The part closes the flat, sand-filled case of a high-voltage fuse for good. All positions are (x, z) in mm on the case's own axes.

- Rim corners: (−117.5, 36.5), (−117.5, −195.5), (−94, −195.5), (−94, −214), (−38.5, −214), (−38.5, −109), (−32.5, −103), (−32.5, −74.5), (−62, −74.5), (−62, 36.5). These are the outside corners, rounded in the same order to radii of 11, 5, 1, 6, 10, 2, 5, 7, 2 and 11. The wall is 3.5 thick.
- Partitions reach the rim at x = −65 to −62.5 (z −192 to −75) and x = −92 to −89 (z −195 to 14). A stud's bed does so at x = −116 to −94.5 (z −194 to −175), with a bridge to x = −92 (z −194 to −191.5).
- A silver ribbon stands on edge in 13 open slots, 1.2 wide, its upper edge 7.2 below the rim. Slots: x = −47, z = −110, −150, −190; x = −82.5, z = −180 to 20 every 40; x = −97.5, z = −130 to −10 every 40. It must not rise out.
- Sand is topped up after closing.
- Arcs must not cross the partitions.
- Rainproof for 30 years.

A plain plate bonded on the rim would leave a straight path for arcs over each partition. So a tongue 1.8 mm thick and 4 mm high runs round the inside of each chamber and laps the walls and partitions, with 0.15 mm left for epoxy. That lengthens both the bond and the path an arc would need. Epoxy holds poorly on untreated PBT, so the bonded faces of lid, case and plug are plasma-treated first.

The plate is 3.5 mm of the flame-retardant glass-filled PBT, and overhangs the rim by about 0.5 mm. Thirteen posts, 3 × 2.4 mm, reach down over the slots and stop 0.3 mm short of the ribbon. They shut the slots without pressing on the silver.

A 6 mm hole with a stepped seat lets in the last of the sand and then takes a bonded plug. The outside has a shallow recessed panel of 48 × 56 mm. Tongue and posts have 1° of draft towards the case, and the plate's edge 1° the other way, so a simple two-part mould makes the lid.

The model, in FreeCAD:

```python
"""Lid, on the case's axes: the case's rim lies at y = -9, and the lid's outside faces -y."""

import math

import FreeCAD as App
import Part
from FreeCAD import Vector

MOULD_DRAFT = 1
PIVOT_X, PIVOT_Z = 118, -211
STUD_X = 4
STUD_SEAT = 10
STUD_BEDDED = 20
STUD_TOP = 31
STUD_COLLAR_T = 5
TUBE_X = 227
CLIP_T = 0.91
CLIP_X = -11.7
CLIP_DIMPLE = (3, 0.5)
BUTTON_Z = -85
BUTTON_X = CLIP_X - CLIP_T / 2 - CLIP_DIMPLE[1]
BUTTON_L = 30
WALL, CASE_FRONT, CASE_BACK, CASE_EDGE, LID_T = 3.5, -9, 12, 2.2, 3.5
BOND = 0.15
TONGUE_T = 1.8
TONGUE_H = 4
STUD_AT = (PIVOT_X + STUD_X - TUBE_X, PIVOT_Z + STUD_SEAT + STUD_COLLAR_T)
CASE = [(-117.5, 36.5, 11), (-117.5, STUD_AT[1] + 0.5, 5), (-94, STUD_AT[1] + 0.5, 1), (-94, -214, 6), (-38.5, -214, 10), (-38.5, -109, 2),
        (-32.5, -103, 5), (-32.5, -74.5, 7), (-62, -74.5, 2), (-62, 36.5, 11)]
PANEL, PLUG_AT, FILL_D = (-84, -110.5, 48, 56), (-106, 25), 6
RIBBON_T = 0.3
RIBBON_W = 3.6
WAVE_H = 11
WAVE_RUN = 10
RIBBON_X, RIBBON_END = BUTTON_X - BUTTON_L - RIBBON_T / 2, STUD_AT[1] + STUD_TOP + RIBBON_T / 2
RIBBON_LEGS = ((-52.5, 7, -4), (-77, -4, 19), (-103, 19, 0))  # x, and from and to in runs above the stud
RUNS = [(x - (-1) ** k * WAVE_H / 2, *[RIBBON_END + (start + (1 if end > start else -1) * n) * WAVE_RUN for n in (k, k + 1)])
        for x, start, end in RIBBON_LEGS for k in range(abs(end - start))]
RIBBON_PATH = [(RIBBON_X, BUTTON_Z + 3), (RIBBON_X, RUNS[0][1]), *[(x, z) for x, *ends in RUNS for z in ends], (STUD_AT[0] + 2.5, RIBBON_END)]
MIDDLES = [((x0 + x1) / 2, (z0 + z1) / 2) for (x0, z0), (x1, z1) in zip(RIBBON_PATH, RIBBON_PATH[1:])]
SUPPORTS = MIDDLES[4:-1:8]
PARTITIONS = [(-65, -62.5, -192, -75), (-92, -89, STUD_AT[1] + 0.7, 14), (-116, -89, STUD_AT[1] + 1.7, STUD_AT[1] + 4.5),
              (-116, -94.5, STUD_AT[1] + 2, STUD_AT[1] + STUD_BEDDED + 1)]


def turns(corners):
    """Each corner's point, radius, directions in and out, move per mm of inset, and 1 if convex or -1 if not."""
    points = [Vector(x, 0, z) for x, z, radius in corners]
    found = []
    for i, point in enumerate(points):
        a = (point - points[i - 1]).normalize()
        b = (points[(i + 1) % len(points)] - point).normalize()
        move = Vector(-a.z - b.z, 0, a.x + b.x) * (1 / (1 + a.dot(b)))
        found.append((point, corners[i][2], a, b, move, 1 if a.cross(b).y < 0 else -1))
    return found


def inset(corners, distance):
    """An outline's corners (x, z, radius) moved inwards, sharp ones staying sharp."""
    moved = []
    for point, radius, a, b, move, convex in turns(corners):
        p = point + move * distance
        moved.append((p.x, p.z, max(radius - convex * distance, 0) if radius else 0))
    return moved


def box_outline(x0, x1, z0, z1):
    return [(x0, z0, 0), (x1, z0, 0), (x1, z1, 0), (x0, z1, 0)]


def rim(corners, y):
    """The start, middle, end and centre of the arc at each corner."""
    arcs = []
    for point, radius, a, b, move, convex in turns(corners):
        point = point + Vector(0, y, 0)
        if not radius:
            arcs.append((point, point, point, point))
            continue
        to_centre = move * (radius * convex)
        centre = point + to_centre
        middle = centre - to_centre * (radius / to_centre.Length)
        arcs.append((point + a * to_centre.dot(a), middle, point + b * to_centre.dot(b), centre))
    return arcs


def outline(corners, y):
    """The flat face within the corners."""
    arcs = rim(corners, y)
    edges = []
    for i, (first, middle, last, centre) in enumerate(arcs):
        edges.append(Part.makeLine(arcs[i - 1][2], first))
        if corners[i][2]:
            edges.append(Part.Arc(first, middle, last).toShape())
    return Part.Face(Part.Wire(edges))


def closed(faces):
    """The solid within faces that meet edge to edge."""
    shell = Part.Shell(faces)
    shell.sewShape()
    return Part.makeSolid(shell)


def side(corners, start, end, taper):
    """A side outline (x, z) extruded from y = start to end, leaning in by taper."""
    top = inset(corners, abs(end - start) * math.tan(math.radians(taper)))
    lows, highs = rim(corners, start), rim(top, end)
    faces = [outline(corners, start), outline(top, end)]
    for i, (low, high) in enumerate(zip(lows, highs)):
        before_low, before_high = lows[i - 1][2], highs[i - 1][2]
        faces.append(Part.Face(Part.makePolygon([before_low, low[0], high[0], before_high, before_low])))
        if corners[i][2]:
            centre = low[3]
            a, b = low[0] - centre, low[2] - centre
            faces.append(Part.makeLine(low[0], high[0]).revolve(centre, a.cross(b), math.degrees(a.getAngle(b))))
    return closed(faces)


def rounded_side(corners, start, end, taper, edge):
    """A side outline with all its corners round, extruded as by side, its last edge rounded."""
    lean = math.radians(taper)
    height = abs(end - start)
    up = 1 if end > start else -1
    # centre of the rounding, as inset and height
    h = height - edge
    u = (edge + h * math.sin(lean)) / math.cos(lean)
    halfway = math.radians(135) - lean / 2
    levels = [(0, 0),
              (u - edge * math.cos(lean), h + edge * math.sin(lean)),
              (u + edge * math.cos(halfway), h + edge * math.sin(halfway)),
              (u, height)]
    rims = [rim(inset(corners, distance), start + up * rise) for distance, rise in levels]

    def profile(i, at):
        foot, wall, middle, top = [arcs[i][at] for arcs in rims]
        return [Part.makeLine(foot, wall), Part.Arc(wall, middle, top).toShape()]

    faces = [outline(corners, start), outline(inset(corners, u), end)]
    for i, (first, middle, last, centre) in enumerate(rims[0]):
        run = first - rims[0][i - 1][2]
        faces += [e.extrude(run) for e in profile(i - 1, 2)]
        a, b = first - centre, last - centre
        faces += [e.revolve(centre, a.cross(b), math.degrees(a.getAngle(b))) for e in profile(i, 0)]
    return closed(faces)


def partition_outlines(spare):
    return [box_outline(x0 - spare, x1 + spare, z0 - spare, z1 + spare) for x0, x1, z0, z1 in PARTITIONS]


def partitions(spare=0):
    """Bonded into grooves of the lid, they keep the arcs of the ribbon's legs apart, and the last two bed the stud"""
    return [side(corners, CASE_BACK - WALL, CASE_FRONT, 0.6) for corners in partition_outlines(spare)]


def plug(r, x, y, z):
    head = Part.makeCone(r + 1, r + 0.9, 1.2, Vector(x, y, z), Vector(0, 1, 0))
    return head.fuse(Part.makeCone(r, r - 0.1, LID_T - 1.2, Vector(x, y + 1.2, z), Vector(0, 1, 0)))


x, z, wide, high = PANEL
face, tongue = CASE_FRONT - LID_T, (CASE_FRONT, CASE_FRONT + TONGUE_H, MOULD_DRAFT)

# a tongue round each chamber laps its walls and partitions
part = side(inset(CASE, WALL + BOND), *tongue)
part = part.cut(side(inset(CASE, WALL + BOND + TONGUE_T), *tongue[:2], -MOULD_DRAFT))
inside = side(inset(CASE, WALL + 1), *tongue)
part = part.multiFuse([side(corners, *tongue).common(inside) for corners in partition_outlines(BOND + TONGUE_T)]).removeSplitter()
for partition in partitions(BOND):
    part = part.cut(partition)

plate = rounded_side(inset(CASE, -0.4), CASE_FRONT, face, MOULD_DRAFT, CASE_EDGE)
supports = [side(box_outline(x - 1.5, x + 1.5, z - 1.2, z + 1.2), CASE_FRONT, -RIBBON_W / 2 - 0.3, MOULD_DRAFT) for x, z in SUPPORTS]  # shut the supports' slots
part = plate.multiFuse([part, *supports]).removeSplitter()

part = part.cut(side(box_outline(x - wide / 2, x + wide / 2, z - high / 2, z + high / 2), face, face + 0.5, 30))
part = part.cut(plug(FILL_D / 2, PLUG_AT[0], face, PLUG_AT[1]))

result = part.removeSplitter()
Part.show(result)
```
